Two long sills form the top of the carrier's chassis, and they need cross ties in two places. I would like one piece for both.

The sills are steel box sections, 50 wide, 60 high, 6 mm wall, with their inner faces 1,010 apart. Datum for height is their top face. The front tie lies between the feet of two tower posts. On a side slope each post puts a bending moment of 0.93 kN m into the tie's end, in the upright plane. The rear tie only keeps the sills' tails at their distance, but the lift's arms sweep over it, down to 1.7 above the datum. Leave them at least 5 mm of air.

Sea water reaches everything here. Yearly need: 120.

The sills' own stock, 50 × 60 × 6 box, suits both places when it is turned on its side at the rear. Upright in front it matches the sill's height. Its section modulus is about 16,700 mm³, so the posts' moment gives 0.93 kN m / 16,700 mm³ = 56 MPa. Mild steel S235 is enough.

At the rear an upright tie would end level with the sills' tops, only 1.7 mm below the arms. Laid flat and centred on the sills, it is 50 mm high and its top lies 5 mm lower, which leaves 6.7 mm.

The piece is a square-cut length of 1,010 mm, with no holes. Both ends butt against the sills' inner faces and are welded all round, with the gaps at the sills' rounded corners filled, so the joints also seal the inside against the sea. Sawing is the only step before welding, and the length is the only size to check.

CAD program (FreeCAD, mm):

```python
"""Sill tie, along x about its middle, drawn upright as in front; in both places its long axis lies 30 below the sills' top face."""

import FreeCAD as App
import Part
from FreeCAD import Vector

CORNER = 1.5  # outer corner radius of a box section, in walls
SILL = (50, 60, 6)  # w, h, wall
SILL_X = 530
SILL_IN = SILL_X - SILL[0] / 2
section = SILL
length = 2 * SILL_IN

w, h, wall = section


def rounded_bar(w, h, radius):
    """Bar along x about the origin, its long edges rounded."""
    bar = Part.makeBox(length, w, h, Vector(-length / 2, -w / 2, -h / 2))
    return bar.makeFillet(radius, [e for e in bar.Edges if e.BoundBox.XLength > length / 2])


tube = rounded_bar(w, h, CORNER * wall).cut(
    rounded_bar(w - 2 * wall, h - 2 * wall, (CORNER - 1) * wall)
)

result = tube
Part.show(result)
```
